Inside a drone's battery pack, one pole of the management unit has to be joined to the same pole of the output plug. Both terminals are flat and level, with M6 threads 18 mm apart, in a step 36 mm wide between the plug's plastic wall and the unit's aluminium one. The opposite pole's joint lies alongside at 40 mm between centres, and at least 10 mm of air must remain between the two. The current is 300 A for minutes and 500 A for ten seconds. There is vibration but no rain, and the joint must come apart for repair. Two poles in each of two packs make 800 joints a year.

300 A over 18 mm asks for section and good contact faces, and hardly for length. A flat copper bar, 34 x 24 x 3 mm, does it. The weakest place is across a 6.6 mm hole, where 17.4 × 3 = 52 mm² remain: 5.7 A/mm² for minutes and 9.6 for the ten seconds. Between the screws it has about 4 µΩ, so it makes only 0.4 W at 300 A.

A cable with lugs would need more room than the 36 mm step gives. The bar fits with 1 mm at each end, so the aluminium wall needs an insulating film. Its 24 mm width leaves 16 mm of air to the opposite pole.

It is laser cut from sheet, as a punch wouldn't pay at this number. The corners are rounded to 3 mm, and nickel plating keeps the contact faces from tarnishing when the joint is opened.

The model, in FreeCAD:

```python
"""Pack link."""

import FreeCAD as App
import Part
from FreeCAD import Vector

BOTH = (1, -1)
CLEAR = {3: 3.4, 4: 4.5, 5: 5.5, 6: 6.6, 8: 9, 10: 11}
SHELF_W = 18
PACK_LINK = (34, 24, 3)


def pierce(shape, points, d, z=0, depth=20):
    """Round holes along z through a sheet."""
    holes = [Part.makeCylinder(d / 2, 2 * depth, Vector(x, y, z - depth)) for x, y in points]
    return shape.cut(holes)


def rounded_box(length, width, height, radius):
    box = Part.makeBox(length, width, height, Vector(-length / 2, -width / 2, 0))
    upright = [e for e in box.Edges if e.BoundBox.ZLength > height / 2]
    return box.makeFillet(radius, upright)


# Joins a terminal of the management unit to one of the plug
link = rounded_box(*PACK_LINK, 3)
link = pierce(link, [(x * SHELF_W / 2, 0) for x in BOTH], CLEAR[6])

result = link
Part.show(result)
```
